- The mouth of a 16 litre spray tank, filled from cans and hoses many times a day.
- Datum: the neck's upper rim, axis upward.
- Tank: rotation-moulded HDPE, 3 mm wall, with an 82 mm round hole in a flat slope. The joint must be permanent and leak-tight.
- Cap: internal thread 90 mm x 3 mm pitch. Its rim ends 17 mm below the datum when shut, and fingers need a few millimetres beneath it.
- Gasket: soft foam ring, 76 mm inside and 89.6 mm outside, squeezed by hand from 3 to 2 mm.
- Clear opening: at least 70 mm.
- Crop chemicals, sun, -20 to 50 °C; hardly any pressure.
- 300 a year.

A permanent, tight joint to an HDPE tank means a weld, and that needs the same plastic on both sides. So the neck is HDPE too, spin-welded on. It has to be a UV-stabilised grade, because plain HDPE turns brittle in the sun. I turn it from thick pipe: 300 a year don't call for a mould, and a lathe cuts a cleaner thread than rotation moulding would form.

Below the thread a spigot of 81.9 mm enters the tank's 82 mm hole and centres the neck while it spins. The shoulder round it, about 4 mm wide, welds to the tank's skin.

The neck stands 24 mm high, which leaves 7 mm under the closed cap for fingers. The bore is 76 mm, with 7 mm of plastic out to the thread's crest.

At the rim, chamfers inside and out leave a flat land only 3.5 mm wide. A hand can then squeeze the foam enough to seal, and the outer chamfer helps the cap's thread to start.

The model, in CadQuery:

```python
"""Filler neck."""

import cadquery as cq

TANK_WALL = 3
NECK_D = 90
NECK_BORE = 76
NECK_L = 24
NECK_SPIGOT = 6
NECK_CHAMFER = 2


def neck_outside(d, bore):
    """From the gasket's seat at z = 0 down the thread to the spigot that enters the tank's wall."""
    spigot = (bore + NECK_SPIGOT) / 2 - 0.05
    return [(d / 2 - 1.5, 0), (d / 2, -1.5), (d / 2, -NECK_L), (spigot, -NECK_L), (spigot, -NECK_L - TANK_WALL)]


def neck_inside(bore):
    """The chamfer leaves a narrow land for the gasket."""
    return [(bore / 2 + NECK_CHAMFER, 0), (bore / 2, -NECK_CHAMFER), (bore / 2, -NECK_L - TANK_WALL)]


def make_neck(d, bore):
    return (
        cq.Workplane("XZ")
        .polyline([*neck_outside(d, bore), *reversed(neck_inside(bore))])
        .close()
        .revolve(360, (0, 0, 0), (0, 1, 0))
    )


result = make_neck(NECK_D, NECK_BORE)
```
